Guests' orders ride in a robot's locker on a tray that staff take out and wash; 2,000 are needed a year.

- It carries 10 kg and keeps in 200 ml of spilt drink while the robot brakes at 2.6 m/s², which drives the drink to the back.
- The locker's floor is 240 mm wide. Measured from the robot's axis, its back wall is at y = 157, with rear corners of 37 mm radius. The walls widen upward by 1°.
- In front, the door's inner face slides past. At floor level it is an arc of 171 mm radius about y = 18, and it leans outward by 5° going up.
- Screw heads, 2.2 mm high and 7.6 mm across, stand on the floor at (±90, ±95), (±90, 0) and (±70, −76).
- Goods are lifted in over the front edge, so it may be 40 mm high at most.

Braking at 2.6 m/s² tilts the liquid by 0.265, so what counts is the rim's height at the back. With 25 mm inside, the wedge of drink reaches 25/0.265 = 94 mm from the back wall and holds about 0.27 litres across the 233 mm width. At rest the tray holds 1.7 litres.

It is injection moulded in polypropylene, which is tough, washable and unharmed by drinks. Walls and floor are 2 mm, with sides leaning out by 2° for the mould.

The plan copies the locker with 1.1 to 1.5 mm to spare at the sides and back. The front edge is an arc that lies about 2 mm or more from the moving door, as long as the tray keeps its place.

Six ribs, 3 mm high and 42 mm apart, lift the floor over the screw heads and run between them. They also carry the load. The tray simply lies in place and comes to 30 mm in height.

Two cross ribs, 1.2 mm thick and 3 mm high, keep it from sliding forward. Without them, a guest who drags goods out can pull it further than the 2.5 mm that part it from the door's path, and the rising door then rubs on it or catches its edge. They join the ribs at x = 63 and 105 and at x = −63 and −105, with their front faces at y = 4.3. These meet the screw heads at (±90, 0) after 4.3 − 3.8 = 0.5 mm and so keep the tray about 2 mm from the door, or about 1 mm at a front corner if it also lies against a side wall. Staff must push the tray back as they lay it in: too far forward, it stands on these heads, up to 2.2 mm high, and rocks.

The part in CadQuery (millimetres):

```python
"""Spill tray."""

import math
import cadquery as cq

WALL = 3
DOOR_EDGE = (0, -212, 879)
DOOR_LEAN = 5
DOOR_R = 206


def tan(degrees):
    return math.tan(math.radians(degrees))


SHEET = 3
THIN = 2
SHELF_Z = 603
SHELF_TOP = SHELF_Z + SHEET
LINER_HALF = 123
LINER_BACK = 160
LINER_CORNER = 40
TRAY_FEET = 3
TRAY_RIM = 27
PANEL_R = 171
PANEL_GAP = 2.5
ON_BASE = (True, True, False)


def behind_door(z):
    """The y of the middle of the sinking door's panel at this height."""
    return DOOR_EDGE[1] + DOOR_R / math.cos(math.radians(DOOR_LEAN)) + (DOOR_EDGE[2] - z) * tan(DOOR_LEAN)


def tray_plan(workplane, grow):
    """The liner's plan with its clearance, rounded in front to stay clear of the door's panel."""
    inside = grow - WALL - 1.5
    half = LINER_HALF + inside
    back = LINER_BACK + inside
    corner = LINER_CORNER + inside
    y = behind_door(SHELF_TOP + TRAY_RIM / 2)
    r = PANEL_R - PANEL_GAP + grow
    front = y - math.sqrt(r**2 - half**2)
    return (
        workplane.moveTo(half, front)
        .lineTo(half, back - corner)
        .tangentArcPoint((half - corner, back), relative=False)
        .lineTo(corner - half, back)
        .tangentArcPoint((-half, back - corner), relative=False)
        .lineTo(-half, front)
        .threePointArc((0, y - r), (half, front))
        .close()
    )


def tray_form(inset):
    base = tray_plan(cq.Workplane("XY", origin=(0, 0, TRAY_FEET + inset)), -inset)
    rim = tray_plan(base.workplane(offset=TRAY_RIM), TRAY_RIM * tan(2) - inset)
    return rim.loft(ruled=True)


# ribs that lift it over the screw heads
ribs = cq.Workplane("XY").rarray(42, 1, 6, 1).box(1.2, 200, TRAY_FEET, centered=ON_BASE)

# cross ribs that catch on the middle screw heads before the tray reaches the door
cross_ribs = (
    cq.Workplane("XY")
    .pushPoints([(84, 4.9), (-84, 4.9)])
    .box(42, 1.2, TRAY_FEET, centered=ON_BASE)
)

result = tray_form(0).cut(tray_form(THIN)).union(ribs).union(cross_ribs)
```
